The front ball bearing of an electric motor locates the shaft. This cover keeps the bearing's outer ring in its seat. Distances run rearwards from the motor's mounting face.

1. The bracket has a 90 mm recess, open to the front, with its floor at 6.3 mm. A 62 mm bore goes on from there.
2. The bearing's front face lies at 8.0 mm, or up to 0.12 mm deeper with a narrow bearing. Press only on its outer ring, from 52 to 62 mm across.
3. Four M4 threads open in the recess floor, on a 76 mm circle at 45 degrees to the vertical.
4. The ring must stay put under 490 N of thrust.
5. A 28 mm shaft turns inside. It steps up to 30 mm at 4.2 mm and carries a circlip, 39 mm across, from 6.4 to 8 mm.
6. Nothing may stand more than 3 mm in front of the mounting face.
7. Some users add a 28 x 42 x 5 shaft seal.
8. 10,000 a year.

The cover must clamp a ring whose width varies, so it may touch nothing else. Its nose reaches 8.0 mm while its rim stops at 6.0, which leaves 0.3 mm above the recess floor. Even the narrowest bearing is clamped before the rim lands.

Four M4 screws at 1.2 N m, on top of the drag of their locking patches, give 4 × 1.2 / (0.2 × 0.004) = 6 kN, far above the 490 N thrust. The free rim bends under this load, so the torque stays low.

At 10,000 a year a die casting in A380 pays, with only the back and the seal's seat turned. Eight pockets, 5.5 mm deep, leave a 3 mm floor at the rim. The metal is still not even: between each notch and the seal's seat a solid lump remains, up to 10.5 mm thick. Shrinkage pores can form in it, so cut the first castings open there; if pores reach the turned faces, core the lumps out too. Four notches sink the screw heads behind the front face, which stands 2.5 mm in front of the mounting face.

The seal's seat is 42 mm across and 6 mm deep. Behind it a 31 mm lip clears the shaft, and a 54 mm hollow clears the circlip.

CAD program (build123d, mm):

```python
"""Bearing cover."""

import functools
import math
from build123d import *

CLEARANCE = {2.5: 2.7, 3: 3.4, 4: 4.5, 5: 5.5}
STOCK = 0.5  # on the machined faces of die castings
CORE_DRAFT = 2
PILOT_PLAY = 0.04  # all round the nose in the bracket's 62 mm bore, so 0.08 across
CAST_R = 0.8
RECESS_D, RECESS_FLOOR = 90, 6.3
FRONT_BEARING, FRONT_BEARING_AT = (30, 62, 16), 8  # 6206
FRONT_SHOULDER_D = 54
COVER_FACE, COVER_PCD, COVER_ANGLES = -2.5, 76, (45, 135, 225, 315)
COVER_SEAT = 3
COVER_NOTCH_W = 10
COVER_GAP = 0.3  # under the cover's rim, so that its screws clamp even the narrowest bearing
COVER_BACK = RECESS_FLOOR - COVER_GAP
OIL_SEAL_D, OIL_SEAL_FLOOR, COVER_LIP_D, COVER_LIP = 42, 3.5, 31, 1.8  # seat, 6 deep, for an optional shaft seal 28 x 42 x 5
POCKET_R, POCKET_RIB, POCKET_DEPTH, POCKET_DRAFT = (24.5, 40), 3.5, 5.5, 8
POCKET_ANGLES = [a + side * 15 for a in (0, 90, 180, 270) for side in (-1, 1)]


def polar(radius, angle):
    return radius * math.cos(math.radians(angle)), radius * math.sin(math.radians(angle))


def lean(depth, angle=CORE_DRAFT):
    return depth * math.tan(math.radians(angle))


def outline(points, plane=Plane.XY):
    """A closed sketch through (u, v) or (u, v, corner radius)."""
    clockwise = sum((b[0] - a[0]) * (b[1] + a[1]) for a, b in zip(points, [*points[1:], points[0]])) > 0
    with BuildSketch() as sketch:
        Polygon(*[p[:2] for p in (points[::-1] if clockwise else points)], align=None)
        for radius in sorted({p[2] for p in points if len(p) > 2}):
            fillet([sketch.vertices().sort_by_distance((*p[:2], 0))[0] for p in points if p[2:] == (radius,)], radius)
    return plane * sketch.face()


def half_section(points):
    """The same through (r, z), to be revolved."""
    return outline(points, Plane.XZ)


def turned_off(contour, air):
    """What the lathe takes between a contour and the level air beyond it."""
    return half_section([*contour, (contour[-1][0], air), (contour[0][0], air)])


def slot(start, end, width, z=0):
    with BuildSketch(Plane.XY.offset(z)) as sketch:
        with Locations(((start[0] + end[0]) / 2, (start[1] + end[1]) / 2)):
            SlotCenterToCenter(math.dist(start, end), width, rotation=math.degrees(math.atan2(end[1] - start[1], end[0] - start[0])))
    return sketch.sketch


def disc(centre, diameter, z=0):
    with BuildSketch(Plane.XY.offset(z)) as sketch:
        with Locations(centre[:2]):
            Circle(diameter / 2)
    return sketch.sketch


def cored(sketch, depth, way, draft=CORE_DRAFT):
    """What a core leaves out: a drafted pocket with a rounded floor."""
    with BuildPart() as core:
        extrude(sketch, depth, dir=way, taper=draft)
        fillet(core.faces().sort_by(Axis((0, 0, 0), way))[-1].edges(), CAST_R - 0.2)
    return core.part


UP = (0, 0, 1)
COVER_R = RECESS_D / 2 - 0.1
COVER_NOSE_R = FRONT_BEARING[1] / 2 - PILOT_PLAY
COVER_BACK_CONTOUR = [(FRONT_SHOULDER_D / 2 - 1, FRONT_BEARING_AT), (COVER_NOSE_R - 0.3, FRONT_BEARING_AT), (COVER_NOSE_R, FRONT_BEARING_AT - 0.3),
                      (COVER_NOSE_R, COVER_BACK), (COVER_R - 0.6, COVER_BACK), (COVER_R + 1, COVER_BACK - 1.6)]
OIL_SEAL_CONTOUR = [(OIL_SEAL_D / 2 + 0.4, COVER_FACE), (OIL_SEAL_D / 2, COVER_FACE + 0.4), (OIL_SEAL_D / 2, OIL_SEAL_FLOOR), (COVER_LIP_D / 2 - 1, OIL_SEAL_FLOOR)]


def pocket_outline():
    """One of the eight pockets between the cover's ribs, about +x."""
    inner, outer = POCKET_R
    half = lambda r: lean(r, 15) - POCKET_RIB / 2
    with BuildSketch() as sketch:
        Polygon((inner, -half(inner)), (outer, -half(outer)), (outer, half(outer)), (inner, half(inner)), align=None)
        Circle(outer, mode=Mode.INTERSECT)
        fillet(sketch.vertices(), 2.2)
    return sketch.sketch


@functools.cache
def cast_bearing_cover():
    back, lip = COVER_BACK + STOCK, OIL_SEAL_FLOOR + COVER_LIP
    with BuildPart() as casting:
        revolve(half_section([(OIL_SEAL_D / 2 - 0.3, COVER_FACE), (COVER_R - 0.25, COVER_FACE, 0.8), (COVER_R, back), (COVER_NOSE_R + 0.6, back, 0.6),
                              (COVER_NOSE_R + 0.5, FRONT_BEARING_AT + STOCK), (FRONT_SHOULDER_D / 2 + 0.2, FRONT_BEARING_AT + STOCK),
                              (FRONT_SHOULDER_D / 2, lip, CAST_R), (COVER_LIP_D / 2, lip),
                              (COVER_LIP_D / 2 + 0.15, OIL_SEAL_FLOOR - STOCK), (OIL_SEAL_D / 2 - 0.55, OIL_SEAL_FLOOR - STOCK, CAST_R)]), Axis.Z)
        for angle in POCKET_ANGLES:
            extrude(Pos(0, 0, COVER_FACE) * Rot(0, 0, angle) * pocket_outline(), POCKET_DEPTH, taper=POCKET_DRAFT, mode=Mode.SUBTRACT)
        fillet(casting.faces().filter_by(Plane.XY).filter_by(lambda f: abs(f.center().Z - COVER_FACE - POCKET_DEPTH) < 0.01).edges(), 1)
        fillet([edge for wire in casting.faces().sort_by(Axis.Z)[0].inner_wires() for edge in wire.edges() if len(wire.edges()) > 1], 0.8)
        for angle in COVER_ANGLES:
            notch = slot(polar(COVER_PCD / 2, angle), polar(RECESS_D / 2 + 5, angle), COVER_NOTCH_W, COVER_FACE)
            add(cored(notch, COVER_SEAT - COVER_FACE, UP, POCKET_DRAFT), mode=Mode.SUBTRACT)
            extrude(disc(polar(COVER_PCD / 2, angle), CLEARANCE[4] + 0.3, COVER_SEAT), back - COVER_SEAT, taper=CORE_DRAFT, mode=Mode.SUBTRACT)
    return casting.part


with BuildPart() as cover:
    add(cast_bearing_cover())
    revolve(turned_off(COVER_BACK_CONTOUR, FRONT_BEARING_AT + 2), Axis.Z, mode=Mode.SUBTRACT)
    revolve(turned_off(OIL_SEAL_CONTOUR, COVER_FACE - 1), Axis.Z, mode=Mode.SUBTRACT)

result = cover.part
```
